Needed: the seal between a pool robot's motor box and its flat lid. The box holds the battery and electronics and stands in water up to 2.5 m deep, at up to 35 °C, chlorinated or salted.

The groove is in the box's rim. Its middle line is a rectangle of 239 x 165 mm with corners of 12.5 mm radius. It is 4 mm wide at the bottom, 4.2 mm at the top and 2.25 mm deep. The lid closes down onto the rim, plastic on plastic, with 18 screws 42 to 46 mm apart along the sides and up to 62 mm apart round the corners.

Every box is leak-tested at 0.5 bar from inside, and workshops will open and close it again. 30,000 a year.

Because the lid closes hard onto the rim, the groove's depth alone sets the squeeze. A round cord of 3 mm in 2.25 mm is pressed by 0.75 mm, or 25%. That leaves contact when the rim bows a little between two screws.

The cord's section is 7.1 mm² and the groove's about 9.3 mm². It fills three quarters, so the rubber has somewhere to go and does not hold the lid open.

It is pressed in silicone as one closed ring, about 786 mm long. Cut cord would need a joint, and a joint is where it would leak. Silicone stays soft in the cold and recovers after the box has been opened. The ring has the groove's own shape and length, corners included, so it lies in place without stretch while the lid comes down.

CAD program (CadQuery, mm):

```python
"""Box gasket. Round cord, drawn unsqueezed."""

import cadquery as cq

BOX = (119, 47, 211, 12)
CORD = 3

CORD_OUT = 0.5  # the gasket's middle line, outside the wall

x = BOX[0] + CORD_OUT
y0, y1 = BOX[1] - CORD_OUT, BOX[2] + CORD_OUT
r = BOX[3] + CORD_OUT

path = (
    cq.Workplane("XY")
    .moveTo(-x + r, y0)
    .lineTo(x - r, y0)
    .tangentArcPoint((x, y0 + r), relative=False)
    .lineTo(x, y1 - r)
    .tangentArcPoint((x - r, y1), relative=False)
    .lineTo(-x + r, y1)
    .tangentArcPoint((-x, y1 - r), relative=False)
    .lineTo(-x, y0 + r)
    .tangentArcPoint((-x + r, y0), relative=False)
    .close()
)
gasket = cq.Workplane("YZ", origin=(-x + r, y0, 0)).circle(CORD / 2).sweep(path)

result = gasket
```
